- Joins one arm of a tubular front guard to the vehicle's bumper beam, so that a bent guard can be changed.
- Datum: the arm's axis where it meets the beam.
- The beam is a level steel box tube, 40 mm high, with a front face flat for 16 mm above and below the axis. M10 bolts come through it from behind, 42 mm to either side of the axis.
- The arm is a mild-steel box tube, 50 mm wide and 25 mm high, square to the beam.
- Plastic bodywork hangs in front of the bolts, so no tool gets at them from there.
- Loads: 1.5 kN backward or 0.5 kN forward along the arm, or a tilting moment of 220 Nm when the guard is pushed high up.
- Stones, salt; 240 a year.

The tilting moment sizes this plate. The beam is too low for bolts above and below the arm, so both lie level with it, and the plate must pry against the beam's face with a lever of only 16 mm. That puts 220 Nm / 16 mm / 2 = 6.9 kN on each bolt, 17 mm from the arm's side. In a section 36 × 10 mm it bends with 6.9 kN × 17 mm / 600 mm³ = 195 MPa. S355 at 10 mm bears that; the straight pushes are small beside it.

The plate is laser-cut, 116 × 36 mm with 6 mm corners, and welded to the arm. Its two holes are drilled and tapped M10. The thickness gives a full diameter of thread, so the bolts are turned from behind and nothing has to be held in front. At 42 mm from the axis the holes also stay 12 mm clear of the arm's side, which leaves room for the weld.

The model, in CadQuery:

```python
"""Guard plate."""

import cadquery as cq

BOTH = (1, -1)

GUARD_BOLT_Y = 42
GUARD_PLATE = 10

result = (
    cq.Workplane("YZ")
    .center(0, 1)
    .rect(2 * (GUARD_BOLT_Y + 16), 36)
    .extrude(GUARD_PLATE)
    .edges("|X")
    .fillet(6)
    .cut(
        cq.Workplane("YZ")
        .pushPoints([(s * GUARD_BOLT_Y, 0) for s in BOTH])
        .circle(10 / 2)
        .extrude(GUARD_PLATE)
    )
)
```
